The upper back of a robot's torso needs a removable cover that also forms the rear of the collar round its neck.

- Datum: the centre plane, the rear face of a flat steel back plate, and the seam with a hatch below.
- The plate is 116 mm wide. It has M4 threads 40 mm to each side and 45 mm above the seam.
- Shoulder covers adjoin at both sides, 116 mm from the centre at the seam. Those joints lean inward by 1 mm in 4.
- The chest cover adjoins 105 mm ahead of the plate's face.
- The neck stands on a disc 156 mm wide and 110 mm long, 130 mm above the seam and centred 92 mm ahead of the plate's face. The collar hides the disc's rear edge but leaves the neck's 108 × 66 mm foot free.
- Someone may lean on it with 100 N.
- 40 a year, for indoor use.

A double-curved cover at 40 a year does not pay for a mould, so it is printed from nylon powder in PA12, then filled and painted.

The wall is 3 mm, except in the collar's top. The back is flat and lies directly on the steel plate, so a push in the middle goes into the steel. Two 4.5 mm holes take the M4 screws there, where a technician can reach them from behind.

Above the plate the shell curves forward to the collar, which rises about 165 mm over the seam. The neck opening is an ellipse 140 mm wide, of which this piece forms the rear part, 57 mm deep. It is narrower than the disc, so at the rear the disc closes the view into the torso.

The collar's top is 8 mm thick. Beside the neck it runs forward to the chest joint in two free tips, 7 to 10 mm wide. At 3 mm, 100 N on the end of a tip, 22 mm from where it is 10 mm wide, would give 100 × 22 × 6 / (10 × 3²) = 147 N/mm², and printed PA12 breaks at about 48. At 8 mm it gives 100 × 22 × 6 / (10 × 8²) = 21 N/mm². The added 5 mm lies underneath, where it stays 10 mm above the disc and clear of the neck's foot.

The shell starts 0.6 mm clear of the hatch and of the chest joint, so that paint and printing errors do not make the panels rub.

The part in CadQuery (millimetres):

```python
"""Back shell, drawn where it sits on the robot: z is the height over the ground, and the back faces +y.
The centre plane is x = 0, the steel plate's rear face y = -123, the seam with the hatch z = 680 and the chest joint y = -228."""

import math
import cadquery as cq

DECK_TOP = 352
COLUMN_Y = -228
SHELF_Z = 810
TORSO_WALL, SHELL_GAP = 3, 0.6
CHEST_Y = -336
BACK_Y, HATCH_TOP = -120, 680
SHOULDER_SEAM = ((172, 460), (70, 860))  # x, z
TORSO_ROWS = (
    ((135, -274, 800), (212, -274, 707), (12, 58, 10), 2, 2), ((120, -262, 807), (219, -262, 668), (13, 72, 10), 2.4, 2.2),
    ((102, -247, 811), (214, -247, 610), (10, 88, 8), 3, 2.4), ((80, -235, 812), (183, -235, 546), (6, 103, 4), 3.7, 2.5),
    ((54, -230, 813), (135, -230, 498), (2, 112, 1), 4.7, 2.35), ((27, -228, 814), (74, -228, 452), (0, 115, 0), 5, 2.05), ((0, -228, 814), (0, -228, 430), (0, 115, 0), 5.2, 1.9))
COLLAR_ROWS, COLLAR_RIM = ((780, 136, 82), (855, 84, 66)), ((-330, 810), (-130, 852))  # z and half axes; y, z
COLLAR_Y, COLLAR_OPENING = -222, (70, 52)
COLLAR_TOP = 8  # thickness of the collar's top, for its free tips beside the neck
CLEAR = {2.5: 2.9, 3: 3.4, 4: 4.5, 5: 5.5, 6: 6.6, 8: 9, 12: 13}
STEPS = 6  # loft sections from one control section to the next


def hollowed(rows, wall):
    """The sections of the room behind a wall."""
    out = []
    for i, (throat, flank, side, *full) in enumerate(rows):
        before, after, moved = rows[max(i - 1, 0)], rows[min(i + 1, len(rows) - 1)], []
        for pick, across, inward in (
            (lambda r: r[0], side, flank - throat),
            (lambda r: r[1], side, throat - flank),
            (lambda r: (r[0] + r[1]) * 0.5 + r[2], flank - throat, side * -1),
            (lambda r: (r[0] + r[1]) * 0.5 - r[2], flank - throat, side),
        ):
            legs = [v.normalized() for v in (pick(rows[i]) - pick(before), pick(after) - pick(rows[i])) if v.Length > 1e-9]
            normal = sum(legs, cq.Vector()).cross(across).normalized()
            lean = normal.dot(inward.normalized())
            in_plane = len(legs) == 1 or len(moved) > 1
            if in_plane:
                moved.append(inward.normalized() * (wall / abs(lean)))
            else:
                moved.append(normal * math.copysign(3 * wall / (2 + legs[0].dot(legs[1])), lean))
        out.append((throat + moved[0], flank + moved[1], side + (moved[2] - moved[3]) * 0.5, *full))
    return out


def section(throat, side, middle):
    """A quarter of the torso's section: the curve from throat to side, closed over the middle."""
    return cq.Wire.assembleEdges([
        cq.Edge.makeBezier([*throat, *side]),
        cq.Edge.makeLine(side[-1], middle),
        cq.Edge.makeLine(middle, throat[0]),
    ])


def lofted(rows, wall=0):
    """The upper rear quarter of the torso, a cubic B-spline over its control sections; with a wall, the room inside it."""
    rows = [(cq.Vector(*a), cq.Vector(*b), cq.Vector(*side), n, m) for a, b, side, n, m in rows]
    net = []
    for throat, flank, side, n, _ in hollowed(rows, wall) if wall else rows:
        middle, out = (throat + flank) * 0.5, (flank - throat) * 0.5
        a = (8 * 0.5 ** (1 / n) - 4) / 3
        net.append([middle + out * u + side * v for u, v in ((-1, 0), (-1, a), (-a, 1), (0, 1), (0, 0))])
    first = [p * 2 - q for p, q in zip(net[0], net[1])]
    last = [p * 2 - q for p, q in zip(net[-1], net[-2])]
    ends = [first, *net, last]
    rings = []
    for span in zip(ends, ends[1:], ends[2:], ends[3:]):
        for step in range(STEPS):
            t = step / STEPS
            weights = ((1 - t) ** 3 / 6, (3 * t ** 3 - 6 * t ** 2 + 4) / 6, (-3 * t ** 3 + 3 * t ** 2 + 3 * t + 1) / 6, t ** 3 / 6)
            rings.append([sum((p * w for p, w in zip(points, weights)), cq.Vector()) for points in zip(*span)])
    rings.append(net[-1])
    return cq.Workplane(obj=cq.Solid.makeLoft([section(ring[:2], ring[2:4], ring[4]) for ring in rings]))


def both_sides(points):
    return [*points, *((-x, y) for x, y in points[::-1])]


def slab(points, plane, reach=400):
    return cq.Workplane(plane).polyline(points).close().extrude(reach, both=True)


def torso_body(wall=0):
    """The upper rear of the shield from shoulder to shoulder with its flat back, and the collar."""
    flip = lambda p: (-p[0], *p[1:])
    rows = TORSO_ROWS + tuple((flip(a), flip(b), flip(side), n, m) for a, b, side, n, m in TORSO_ROWS[-2::-1])
    (y0, z0), (y1, z1) = COLLAR_RIM
    under = COLLAR_TOP * (wall > 0)  # the room inside ends so far below the rim
    (low, low_x, low_y), (high, high_x, high_y) = COLLAR_ROWS
    collar = (
        cq.Workplane("XY", origin=(0, COLLAR_Y, low))
        .ellipse(low_y - wall, low_x - 1.2 * wall, rotation_angle=90)
        .workplane(offset=high - low)
        .ellipse(high_y - wall, high_x - 1.2 * wall, rotation_angle=90)
        .loft(ruled=True)
        .cut(slab([(y0, z0 - under), (y1, z1 - under), (y1, z1 + 50), (y0, z1 + 50)], "YZ"))
    )
    return (
        lofted(rows, wall)
        .intersect(slab([(CHEST_Y + wall, DECK_TOP), (BACK_Y - wall, DECK_TOP), (BACK_Y - wall, 860), (CHEST_Y + wall, 860)], "YZ"))
        .union(collar)
    )


def back_panel(z0, z1):
    """What lies between the shoulder seams, behind the chest joint."""
    between = slab(both_sides([(SHOULDER_SEAM[0][0], 0), *SHOULDER_SEAM]), "XZ")
    near, far = COLUMN_Y + SHELL_GAP, COLUMN_Y + 150
    opening = cq.Workplane("XY", origin=(0, COLLAR_Y, SHELF_Z)).ellipse(*COLLAR_OPENING).extrude(60)
    return (
        torso_body()
        .intersect(between.intersect(slab([(near, z0), (far, z0), (far, z1), (near, z1)], "YZ")))
        .cut(torso_body(TORSO_WALL))
        .cut(opening)
    )


back_screws = (
    cq.Workplane("XZ", origin=(0, BACK_Y, 0))
    .pushPoints([(x, 725) for x in (-40, 40)])
    .circle(CLEAR[4] / 2)
    .extrude(TORSO_WALL)
)

shell = back_panel(HATCH_TOP + SHELL_GAP, 900).cut(back_screws)

result = shell
```
